The part closes a ball screw's bearing housing and holds the bearings' outer rings in it. Thrust of up to 2,150 N pushes it outward, off the housing. Datum: the screw's axis and the housing's joint face.

- Housing: face 76 wide, top edge 24 above the axis, bore 32. Four M4 threads at x = ±32, 20 above and 16 below the axis.
- Outer rings end 3 mm inside the joint face. A 0.5 mm shim, picked at assembly, lies on them.
- A lip seal 20 x 26 x 4 must sit here, running on a 20 mm collar.
- Everything but screw heads stays within 5 mm outside the joint face, where the screw's thread and a rubber stop begin.
- Oil mist; 600 a year.

With only 5 mm outside, the plate is 4 mm thick, so it is steel: C45 is about three times as stiff as aluminium at the same thickness. It is blackened against rust.

A spigot 2.5 mm long reaches in to the shim and presses the outer rings against the housing's shoulder. It is 0.03 mm smaller than the bore, so it also centres the seal.

The seal's seat starts at the spigot's end and goes 4.5 mm deep. That uses the spigot's length and leaves a 2 mm lip round a 22 mm opening for the collar.

The axis lies 2 mm below the screws' middle, so the lower pair takes more: about 600 N each at full thrust, easy for M4. How far the plate bends then is to be measured.

Milled from flat bar, with spigot, seal seat and joint face cut in one set-up to keep them square and concentric.

The part in CadQuery (millimetres):

```python
"""Retainer. The screw's axis is the z axis, and the housing's top lies toward +y. The face that lies on the housing is z = 0; the spigot on its +z side clamps the bearings' outer rings through the shim."""

import cadquery as cq

EDGE = 0.3  # chamfer at tapped and reamed holes and at small bores
SLIP = 0.03  # clearance of a slip fit, on the diameter
CLEARANCE = {2.5: 2.7, 3: 3.4, 4: 4.5, 6: 6.6, 8: 9}
HOUSING_W = 76
HOUSING_TOP = 24
BEARING_D = 32
SEAL_D = 26
SEAL_SEAT_DEPTH = 4.5
COLLAR_WAY_D = 22
RETAINER_T, RETAINER_H, RETAINER_R = 4, 44, 4
SPIGOT_L = 2.5
RETAINER_M = 4
RETAINER_SCREWS = (64, 36)  # across, high
RETAINER_MID = HOUSING_TOP - RETAINER_H / 2

retainer = (
    cq.Workplane("XY", origin=(0, RETAINER_MID, 0))
    .rect(HOUSING_W, RETAINER_H)
    .extrude(-RETAINER_T)
    .edges("|Z")
    .fillet(RETAINER_R)
)

# spigot, with the seal's seat and the collar's way through it
retainer = (
    retainer.faces(">Z")
    .workplane(origin=(0, 0, 0))
    .circle((BEARING_D - SLIP) / 2)
    .extrude(SPIGOT_L)
    .faces(">Z")
    .workplane(origin=(0, 0, 0))
    .cboreHole(COLLAR_WAY_D, SEAL_D, SEAL_SEAT_DEPTH)
)
retainer = retainer.faces(">Z").edges().chamfer(EDGE)
retainer = retainer.faces("<Z").edges(cq.selectors.RadiusNthSelector(-1)).chamfer(EDGE)

# screw holes
result = (
    retainer.faces(">Z")
    .workplane(origin=(0, RETAINER_MID, 0))
    .rarray(*RETAINER_SCREWS, 2, 2)
    .hole(CLEARANCE[RETAINER_M])
)
```
